A stainless column 150 mm square stands in the middle of a foot plate 300 wide and 210 deep, and the arm it carries bends it forwards with 1.3 kN m. Design the stiffener that braces the column's front and rear faces to the plate, where only 30 mm of plate stands out beyond the column. It is welded to both, sits on the centre line between bolts 120 mm to each side, gets hosed down, and is needed 80 times a year.

The plate leaves 30 mm in front of the column, so the gusset is 25 mm wide at its foot and the last 5 mm is left for the weld round its end. With so little width, the stiffness has to come from height. It runs 310 mm up the column, which spreads the bending over a long weld instead of leaving it at the joint with the plate.

Over the top 60 mm it tapers from 25 to 12 mm, so that the support fades out and doesn't end in a hard step on the column's wall. It is 10 mm thick.

It is a flat laser-cut piece with no holes, in 304 like the column, so the two can be welded and pickled together. The bolts, 120 mm to the side, stay open to a spanner.

The part in build123d (millimetres):

```python
"""Narrow gusset."""

from build123d import *

X = Vector(1, 0, 0)
Z = Vector(0, 0, 1)
GUSSET_T = 10
GUSSET_H = 310
GUSSET_SLOPE = 60
RIB_W = 25
BASE = (Align.CENTER, Align.CENTER, Align.MIN)


def at(x=0, y=0, z=0, up=Z, along=None):
    """A place whose z axis is `up`; on an upright face its y axis points to the sky."""
    return Location(Plane((x, y, z), x_dir=along or (X if abs(up.Z) > 0.5 else Z.cross(up)), z_dir=up))


def holes(d, depth, way, points):
    """Holes from each point along `way`."""
    with Locations(*[at(*p, up=way) for p in points]):
        Cylinder(d / 2, depth, align=BASE, mode=Mode.SUBTRACT)


def outline(points, radius=0):
    """A flat outline through the points, its corners rounded."""
    with BuildSketch(mode=Mode.PRIVATE) as flat:
        add(Face(Wire.make_polygon(points)))
        if radius:
            fillet(flat.vertices(), radius)
    return flat.sketch


def plate(shape, t, *patterns):
    """Extrudes an outline and pierces it with patterns of (diameter, points)."""
    extrude(shape, t, dir=Z)
    for d, points in patterns:
        holes(d, t, Z, points)


def gusset(width):
    plate(outline([(0, 0), (width, 0), (width, GUSSET_H - GUSSET_SLOPE), (12, GUSSET_H), (0, GUSSET_H)]), GUSSET_T)


with BuildPart() as piece:
    gusset(RIB_W)

result = piece.part
```
